Floor of a robot's upper body, carrying its electronics; it lifts off the base with them. Two a year. Datum: centre, front −y, mm (x/y).

- Base: two flanges with M5 threads at ±149/−92 and ±149/136, and 4 mm dowels at 149/±60. The flange at x = −149 may stand 1 mm off.
- M5 posts above: ±149/−114, ±149/0, ±149/114, screwed from below; the flanges have 12 mm holes for the heads. M5 hangers below: radius 213, ±14° and ±120° from front.
- Cases, two M4 screws from below along x (centre, pitch): 62/−118, 70; −69/−135, 70; 12/35, 50; −90/42, 50; 90/24, 44; −90/−20, 44. The first three run warm.
- Boards on M3 standoffs: 188/55, 40×70; −62/114, 100×66; 70/110, 90×50.
- Brackets, M3 screws from above: ±70/−187; ±30/187; radii 191 and 203 at ±45°, ±90°, ±157.5°. A 24×2 tongue passes at 0/−199.
- Cable grommets: 40 mm at −10/−32, 25 mm at 110/165.
- Surrounding posts: octagon, 462 across flats.
- Load: 12 kg plus 200 N, through the posts.

Almost everything here is a hole in the right place, so the deck is one flat plate, laser-cut from 3 mm 5052, then tapped, reamed and powder coated. The threads, the dowels' hole and slot and the standoffs' holes are plugged for the coating: at 0.06 to 0.08 mm a side, it would close the 4.1 mm hole to under 4 mm. The deck needs no bends: the posts stand over the base's flanges, so their load goes straight down.

It is an octagon 440 mm across flats with rounded corners, 11 mm clear of the surrounding posts on each flat.

Three millimetres give six turns of M3 thread, enough for the light brackets, whose screws then need no nuts below. Board standoffs are pressed in.

Both dowels are on the flange at x = 149. One has a 4.1 mm hole, the other a slot along y, so the pair fixes the deck without fighting over their spacing. At x = −149 the two M5 holes are slots 2 mm longer than wide, for the flange that may stand off.

Windows under the three warm cases let air through, and those under the boards keep metal away from the solder side. There are five more windows.

The part in FreeCAD (millimetres):

```python
"""Deck."""

import math
import FreeCAD as App
import Part
from FreeCAD import Vector

PLATE = 3
SHEET = 2
CLEAR = {3: 3.4, 4: 4.5, 5: 5.5, 6: 6.6, 8: 9}  # clearance holes, ISO 273
STANDOFF_D = 4.2
RING_COVERS = 8
DECK_FLATS, DECK_CABLES, RING_FEED = 440, (-10, -32), (110, 165)
DECK_WINDOWS = ((188, -52, 40, 56), (-188, -52, 40, 56), (-188, 52, 40, 56), (72, -34, 90, 40), (-82, -75, 80, 32))
GROMMET, DECK_GROMMET = 25, 40  # holes for cables
DECK_POST_X = 149
DECK_POST_Y = (-114, 0, 114)
STAY_R, STAY_ANGLES = 213, (14, -14, 120, -120)
DECK_SCREW_Y = (-92, 136)
DECK_SLOT = 2
DOWEL_Y = 60
DOWEL_SLIP = 4.1
DOWEL_SLOT = (8, 4.2)
COMPUTER = ((115, 110, 50), (62, -118), 70)
LIDAR_BOX = ((100, 70, 35), (-69, -135), 70)
COMPUTER_SUPPLY, LIDAR_SUPPLY = ((64, 58, 22), (90, 24), 44), ((64, 58, 22), (-90, -20), 44)
LIGHT_SUPPLY, RADIO = ((74, 74, 32), (12, 35), 50), ((70, 50, 25), (-90, 42), 50)
RAIL_R = 200
SONAR_R = 216
TONGUE_SLOT = (25, 3)
SONAR_ANGLES = (0, 45, 90, 157.5, -157.5, -90, -45)  # each looks between two ring posts
PANEL_R = 200
BOARD_MARGIN = 5
JUNCTION = ((110, 76), (-62, 114), {"loom": (36, 4), "computer": (22, -31), "lights": (6, -31), "lidar": (-10, -31), "charge": (48, 2), "radio": (-50, -10),
                                    "switch": (36, 23), "reset": (36, 33), "stop": (22, 33), "top stop": (10, 22), "release": (-4, 33)})
SONAR = ((50, 80), (188, 55), {"link": (0, -34), **dict(zip(SONAR_ANGLES, ((-17, -22), (17, -20), (17, 0), (17, 20), (-17, 23), (-17, 8), (-17, -7))))})
LIGHTS = ((100, 60), (70, 110), {"supply": (-41, 10), "bottom": (26, 22), "middle": (2, 22), "top": (-22, 22), "usb": (28, -16)})


def sin(a):
    return math.sin(math.radians(a))


def cos(a):
    return math.cos(math.radians(a))


def turned(x, y, a):
    return x * cos(a) - y * sin(a), x * sin(a) + y * cos(a)


def outward(r, a):
    """The point at radius r, a degrees round from the front."""
    return turned(0, -r, a)


def grid(size, at=(0, 0)):
    return [(at[0] + i * size[0] / 2, at[1] + j * size[1] / 2) for i in (-1, 1) for j in (-1, 1)]


def bend_radius(t):
    return 4 if t == PLATE else t


def rounded(solid, r):
    """The solid with its upright edges rounded."""
    return solid.makeFillet(r, [e for e in solid.Edges if e.BoundBox.ZLength > 1])


def window(length, width, r, at):
    """A cutter for a rounded rectangle, centred on a point."""
    corner = Vector(at[0] - length / 2, at[1] - width / 2, -1)
    return rounded(Part.makeBox(length, width, PLATE + 2, corner), r)


def slot(apart, d, at, rotation=0):
    """A cutter for a slot, with its end centres this far apart."""
    x, r = apart / 2, d / 2
    outline = Part.Wire([
        Part.LineSegment(Vector(-x, -r, 0), Vector(x, -r, 0)).toShape(),
        Part.Arc(Vector(x, -r, 0), Vector(x + r, 0, 0), Vector(x, r, 0)).toShape(),
        Part.LineSegment(Vector(x, r, 0), Vector(-x, r, 0)).toShape(),
        Part.Arc(Vector(-x, r, 0), Vector(-x - r, 0, 0), Vector(-x, -r, 0)).toShape(),
    ])
    cutter = Part.Face(outline).extrude(Vector(0, 0, PLATE + 2))
    cutter.Placement = App.Placement(Vector(at[0], at[1], -1), App.Rotation(Vector(0, 0, 1), rotation))
    return cutter


def holes(d, places):
    """Cutters for round holes."""
    return [Part.makeCylinder(d / 2, PLATE + 2, Vector(x, y, -1)) for x, y in places]


def board_screws(which):
    return grid([side - 2 * BOARD_MARGIN for side in which[0]], which[1])


DECK_POSTS = [(s * DECK_POST_X, y) for s in (1, -1) for y in DECK_POST_Y]
DECK_SCREWS = [(s * DECK_POST_X, y) for s in (1, -1) for y in DECK_SCREW_Y]
DOWELS = [(DECK_POST_X, s * DOWEL_Y) for s in (1, -1)]  # both in one flange, so that the bends' tolerance doesn't count
STAYS = [outward(STAY_R, a) for a in STAY_ANGLES]
DECK_BOARDS = (LIGHTS, JUNCTION, SONAR)
DECK_BOARD_SCREWS = [p for which in DECK_BOARDS for p in board_screws(which)]
SHEET_BEND = SHEET + bend_radius(SHEET)  # from a flange's outer face to the start of its bend
UNITS = (COMPUTER, LIDAR_BOX, COMPUTER_SUPPLY, LIDAR_SUPPLY, LIGHT_SUPPLY, RADIO)
UNIT_SCREWS = [(at[0] + s * apart / 2, at[1]) for _, at, apart in UNITS for s in (-1, 1)]
RAIL_FEET, BRACKET_FEET, PANEL_FEET = [(-70, 9), (70, 9)], [(0, 9), (0, 21)], [(-30, 9), (30, 9)]  # along, and in from the bend
UPRIGHTS = [(0, RAIL_R, RAIL_FEET), *[(a, SONAR_R, BRACKET_FEET) for a in SONAR_ANGLES[1:]], (180, PANEL_R, PANEL_FEET)]
UPRIGHT_SCREWS = [turned(x, SHEET_BEND + y - r, a) for a, r, feet in UPRIGHTS for x, y in feet]

corner_r = DECK_FLATS / 2 / cos(180 / RING_COVERS)
corners = [Vector(*turned(corner_r, 0, (i + 0.5) * 360 / RING_COVERS), 0) for i in range(RING_COVERS)]
flat = Part.Face(Part.makePolygon(corners + corners[:1]))
plate = rounded(flat.extrude(Vector(0, 0, PLATE)), 10)

cutters = []
for size, at, apart in UNITS[:2] + UNITS[4:5]:  # air under the warm units
    cutters.append(window(apart - 20, size[1] - 20, 10, at))
for x, y, length, width in (*DECK_WINDOWS, *[(*at, size[0] - 24, size[1] - 24) for size, at, _ in DECK_BOARDS]):
    cutters.append(window(length, width, 10, (x, y)))
cutters.append(window(*TONGUE_SLOT, 0.5, (0, SHEET / 2 - RAIL_R)))
cutters += holes(CLEAR[5], DECK_POSTS + DECK_SCREWS[:2] + STAYS)
for at in DECK_SCREWS[2:]:  # the far flange may stand a millimetre off
    cutters.append(slot(DECK_SLOT, CLEAR[5], at))
cutters += holes(DOWEL_SLIP, DOWELS[:1])
cutters.append(slot(DOWEL_SLOT[0] - DOWEL_SLOT[1], DOWEL_SLOT[1], DOWELS[1], rotation=90))
cutters += holes(CLEAR[4], UNIT_SCREWS)
cutters += holes(3, UPRIGHT_SCREWS)
cutters += holes(STANDOFF_D, DECK_BOARD_SCREWS)
cutters += holes(DECK_GROMMET, [DECK_CABLES])
cutters += holes(GROMMET, [RING_FEED])

result = plate.cut(cutters)
Part.show(result)
```
